A robot arm's elbow drive needs a cover against sand and knocks. This is one half of it; the other half meets it in the plane z = 0. Only four a year.

x runs along the link from the elbow axis, z along that axis.

- Drive: a 111 mm barrel on the z axis, which continues upward beyond the cover, and a 96 mm neck along x as far as x = 80.
- Link: 122 across flats, with its corners cut by 25. Its end fitting has a flat at z = 58.95 with M5 threads at x = 98, y = ±12. The link's sheet starts at x = 110.
- A hood, 146 across, sits over the barrel from z = 80.5.
- An end cap, 116 wide and 146 high over both halves, closes the cover at x = -125. On this half its 3.5 mm tapping screws stand at y = ±30, z = 55, and reach 10 mm in.

No structural load.

The shape has to run from an eight-sided link to a round barrel and out to a taller end face. At four a year a mould is out of the question, and folding won't make it, so it is printed in PA12 powder.

Walls are 2 mm. From the link's 122 mm section the cover swells, between x = 86 and 45, to the 146 mm height of the end cap. A 142 mm barrel rises round the drive to z = 80, half a millimetre under the hood. Its roof has a 118 mm opening, 3.5 mm clear of the drive all round, and the hood covers that gap.

The end wall is 10 mm thick, because the tapping screws need that much to bite; their pilots are 2.8. A large opening in it leaves the end cap's inside free.

Two 5.5 mm holes take the screws into the link's fitting. The shell stops at x = 109.7, short of the sheet, and 0.15 short of the parting plane.

The part in CadQuery (millimetres):

```python
"""Elbow upper top shell."""

from math import sqrt
import cadquery as cq

CLEAR = {3: 3.4, 4: 4.5, 5: 5.5, 6: 6.6, 8: 9, 10: 11, 12: 13.5, 16: 17.5}
NECK_LENGTH = 80
CASE_D = 116
LINK_AF = 122
LINK_CHAMFER = 25
SHELL_SCREW = (12, 18)
SHELL_D, POD_HEIGHT, POD_START, POD_FULL, SHELL_T = 142, 146, 109.7, 45, 2
POD_END = -125
POD_SCREW = (30, 55)


def pod_section(x, height, wall):
    y, z, cut = LINK_AF / 2 - wall, height / 2 - wall, LINK_CHAMFER - wall * (2 - sqrt(2))
    half = [(y, cut - z), (y, z - cut), (y - cut, z), (cut - y, z)]
    corners = half + [(-u, -v) for u, v in half]
    return cq.Wire.makePolygon([cq.Vector(x, u, v) for u, v in corners], close=True)


def pod(wall):
    """The elbow's cover along the link: it swells from the link's section to its full height."""
    sections = ((POD_START, LINK_AF), (NECK_LENGTH + 6, LINK_AF), (POD_FULL, POD_HEIGHT), (POD_END + 5 * wall, POD_HEIGHT))
    wires = [pod_section(x, height, wall) for x, height in sections]
    return cq.Workplane(obj=cq.Solid.makeLoft(wires, True))


def make_elbow_shell(height):
    """Half a cover, split along the link's axis; its barrel rises to that height."""
    barrel = cq.Workplane("XY").circle(SHELL_D / 2).extrude(height).faces(">Z").edges().fillet(1)
    bore = cq.Workplane("XY").circle(SHELL_D / 2 - SHELL_T).extrude(height - 4).faces(">Z").edges().chamfer(4)
    mouth = cq.Workplane("XY", origin=(0, 0, height)).circle(CASE_D / 2 + 1).extrude(-5)
    below = cq.Workplane("XY", origin=(0, 0, 0.15)).rect(400, 400).extrude(-200)
    part = pod(0).union(barrel).cut(pod(SHELL_T)).cut(bore).cut(mouth).cut(below)

    pod_face = cq.Workplane("YZ", origin=(POD_END, 0, 0))
    window = pod_face.rect(76, 86).extrude(12).edges("|X").fillet(8)
    pod_screws = pod_face.rarray(2 * POD_SCREW[0], 2 * POD_SCREW[1], 2, 2).circle(2.8 / 2).extrude(12)
    link_screws = (
        cq.Workplane("XY", origin=(0, 0, LINK_AF / 2))
        .pushPoints([(NECK_LENGTH + SHELL_SCREW[1], side * SHELL_SCREW[0]) for side in (1, -1)])
        .circle(CLEAR[5] / 2)
        .extrude(-3)
    )
    return part.cut(window).cut(pod_screws).cut(link_screws)


result = make_elbow_shell(80)
```
